This is the moving stem of the hand valve that lets gas gently back into a vacuum oven. 2,000 a year. Measure from the panel's front, z towards the operator, valve shut.

- Plastic seat: a sharp edge of 6 bore at z = −30. The way below it is free to −45.
- Gas leaves by a side port of 13.2, centred on −22.
- The body's bore is 10, smooth from −1.5 down. An O-ring 7 × 1.5 seals in it and must never reach the port.
- Above, the body is threaded M12×1 from 2 to 20. A cap at z = 20, with a hole of 8.2, stops the stem after 4 mm of lift.
- The knob has a 6 mm square hole from 31 to 47, and a set screw.

Supply 0.2 bar, vacuum on the other side. Thread and ring are greased and turned daily.

Gentle filling calls for a slender cone. With a half angle of 12°, the first turn lifts it 1 mm and opens a gap of sin 12° = 0.21 mm round the seat. A 45° cone would open 0.71. The cone runs from 2 to 7 across and meets the seat's edge at 6. After 4 mm its tip is still inside the seat's mouth.

Behind it, the stem stays 7 across past the side port, so gas can flow round it. Then it grows to 9.92 for the bore of 10. The O-ring's groove, 7.6 across and 2 wide, lies at z = −12 and squeezes the ring by 0.3 of its 1.5. It only moves up from there, away from the port.

The thread ends at z = 16, 4 short of the cap, and its shoulder is the stop. A shank of 8 carries a 5.92 square.

It is turned from 316, then hard-chromed and polished for seat, ring and thread.

The part in build123d (millimetres):

```python
"""Vent needle."""

import math
from build123d import *

EDGE = 0.5
KNOB_Z = (38, 50)
KNOB_WALL = 3
KNOB_BUSH_Z = (31, KNOB_Z[1] - KNOB_WALL)
NECK_TOP = 20
SEAT_D = 6
VALVE_SEAT_Z = -30
VALVE_BORE = 10
STEM_THREAD, STEM_THREAD_Z, STEM_D, STEM_SQUARE, STEM_RING_Z, VALVE_LIFT = 12, 4, 8, 6, -12, 4
STEM_END = KNOB_Z[1] - 3.5
STEM_FLATS = STEM_SQUARE - 0.08
RING_GROOVE_D, RING_GROOVE_W = 7.6, 2  # for an O-ring 7 x 1.5, ISO 3601


def turned(*profile):
    """Solid of revolution about z from (radius, z) corners."""
    with BuildPart() as body:
        with BuildSketch(Plane.XZ):
            with BuildLine():
                Polyline(*profile, close=True)
            make_face()
        revolve(axis=Axis.Z)
    return body.part


cone = 12

slope, top, ring = math.tan(math.radians(cone)), NECK_TOP - VALVE_LIFT, STEM_RING_Z
tip, shoulder = VALVE_SEAT_Z - 2 / slope, VALVE_SEAT_Z + 0.5 / slope
needle, piston, screw, groove, half = SEAT_D / 2 + 0.5, VALVE_BORE / 2 - 0.04, STEM_THREAD / 2, RING_GROOVE_D / 2, RING_GROOVE_W / 2
with BuildPart() as stem:
    add(turned((0, tip), (SEAT_D / 2 - 2, tip), (needle, shoulder), (needle, ring - 3), (piston - EDGE, ring - 3), (piston, ring - 3 + EDGE),
               (piston, ring - half), (groove, ring - half), (groove, ring + half), (piston, ring + half), (piston, STEM_THREAD_Z),
               (screw, STEM_THREAD_Z + 1), (screw, top - 0.7), (screw - 0.7, top), (STEM_D / 2, top), (STEM_D / 2, STEM_END - 1),
               (STEM_D / 2 - 1.2, STEM_END), (0, STEM_END)))
    with BuildSketch(Plane.XY.offset(KNOB_BUSH_Z[0])):
        Circle(STEM_D)
        Rectangle(STEM_FLATS, STEM_FLATS, mode=Mode.SUBTRACT)
    extrude(amount=STEM_END - KNOB_BUSH_Z[0], mode=Mode.SUBTRACT)

result = stem.part
```
